Sheet-steel cable trays meet end to end along a track, and this part joins their side walls at a seam, one on each side. The walls are 3 mm thick and 110 high. Measured from the seam and the tray's underside, each wall has 6.6 mm holes at 20 and 60 mm from the seam, 65 mm up. One tray has no legs of its own and hangs on four of these joints, with up to 150 N on each. Inside the tray, a chain guide runs 31 mm from the wall, from end to end, so no spanner gets behind the joint. Outside, nothing may stick out beyond screw heads. Dry, indoors. 200 a year.

Since nobody can hold a nut behind the wall, the joint has to bring its own threads. It is a flat plate inside the tray, laser-cut from 6 mm S235, with four M6 threads in one row at 20 and 60 mm on both sides of the middle. Six millimetres gives a thread one diameter long, and the plate takes little of the 31 mm gap.

The load is small. With 150 N across the seam, the screw next to it carries 150 x 60 / 40 = 225 N.

The plate is 160 x 50 mm, which leaves 20 mm beyond the end holes and lets it overlap each wall by 80 mm, so the walls stay in line. It is symmetrical and fits either way round. The corners have a radius of 5 mm.

The part in build123d (millimetres):

```python
"""Tray joint, drawn lying flat: x = 0 is the seam, and y = 0 is the row of holes, 65 above the tray's underside."""

from build123d import *

TRAY_JOINT = (160, 50, 6)
TRAY_JOINT_SCREWS = (20, 60)
DOWN = (Align.CENTER, Align.CENTER, Align.MAX)
CUT = Mode.SUBTRACT


def spots(way, level, points=((0, 0),)):
    """Places on the face that looks along way, such as "-Y", with their z out of it; points are the other two coordinates."""
    k = "XYZ".index(way[1])
    normal = [(1 if way[0] == "+" else -1) * (i == k) for i in range(3)]
    return [Plane((*p[:k], level, *p[k:]), (0, 1, 0) if k == 0 else (1, 0, 0), normal).location for p in points]


def drill(places, d, depth):
    with Locations(*places):
        Cylinder(d / 2, depth, align=DOWN, mode=CUT)


def plate(long, wide, thick, corner=5):
    with BuildSketch() as sketch:
        RectangleRounded(long, wide, corner)
    extrude(sketch.sketch, amount=thick)


JOINT_HOLES = [(s * x, 0) for s in (-1, 1) for x in TRAY_JOINT_SCREWS]

with BuildPart() as joint:
    plate(*TRAY_JOINT)
    drill(spots("+Z", TRAY_JOINT[2], JOINT_HOLES), 6, TRAY_JOINT[2])

result = joint.part
```
